A robot charges by backing onto three sprung contacts. This insulator holds the robot's three contact strips on its rear panel.

Datum: the middle of the block's seat on the panel; x sideways, y up, z outward.

- The copper strips are 100 × 14 × 4 mm with round ends, lie along x, and are 20 mm apart.
- Each has two M4 screws at x ±40, with nuts behind, and at x 24 a brass hexagon post, 7 mm across flats, which runs back without touching the block.
- The 2 mm panel has a window of 100 × 60 mm, and M4 holes at x ±62, y −26, 0 and 26, for screws from inside.
- The body's edge overhangs by 20 mm; nothing may stand out further.
- 48 V, 10 A. A flat metal object laid across must not join two strips.
- The material must not feed a fire.
- Rain, knocks from docking. 100 a year.

The block must insulate, resist knocks and put itself out in a fire, so it is polycarbonate of class V0. For 100 a year I mill it from plate, as a mould would not pay.

It is 140 × 70 × 15 mm, which covers the window and stays 5 mm inside the overhang. Three slots of 100.4 × 14.4 mm take the strips; their round ends suit an end mill. They are 6 mm deep for 4 mm strips, so ribs stand 2 mm proud and hold a flat object off the copper. Below the strips 9 mm of material remains.

The posts pass through 9 mm holes. A 7 mm hexagon is 8.1 mm over its corners, so it stands free, and the terminal's clamping force never rests on plastic that creeps.

Six M4 threads go right through the 15 mm for the panel's screws. They must go in dry, since thread locker cracks polycarbonate.

The model, in OpenSCAD:

```openscad
// Charge block.

$fn = 96;

CLEAR_4 = 4.5;
CHARGE_BLOCK = [140, 70, 15];
CHARGE_FIXING = [124, 52];
STRIP = [100, 14, 4];
STRIP_PITCH = 20;
STRIP_SCREWS = 80;
STRIP_SUNK = 6;  // ribs stand 2 above the strips
TERMINAL_X = 24;
TERMINAL_HOLE = 9;
FIXING_D = 4;
eps = 0.01;

module slot(length, width) {
    hull()
        for (s = [1, -1])
            translate([s * (length - width) / 2, 0])
                circle(d = width);
}

module through_hole(x, y, d) {
    translate([x, y, -eps])
        cylinder(d = d, h = CHARGE_BLOCK[2] + 2 * eps);
}

difference() {
    translate([-CHARGE_BLOCK[0] / 2, -CHARGE_BLOCK[1] / 2, 0])
        cube(CHARGE_BLOCK);

    for (k = [-1, 0, 1]) {
        translate([0, k * STRIP_PITCH, CHARGE_BLOCK[2] - STRIP_SUNK])
            linear_extrude(STRIP_SUNK + eps)
                slot(STRIP[0] + 0.4, STRIP[1] + 0.4);

        // fixing screws, M4
        for (s = [1, -1])
            through_hole(s * CHARGE_FIXING[0] / 2, k * CHARGE_FIXING[1] / 2, FIXING_D);

        // terminal and strip screws
        through_hole(TERMINAL_X, k * STRIP_PITCH, TERMINAL_HOLE);
        for (s = [1, -1])
            through_hole(s * STRIP_SCREWS / 2, k * STRIP_PITCH, CLEAR_4);
    }
}
```
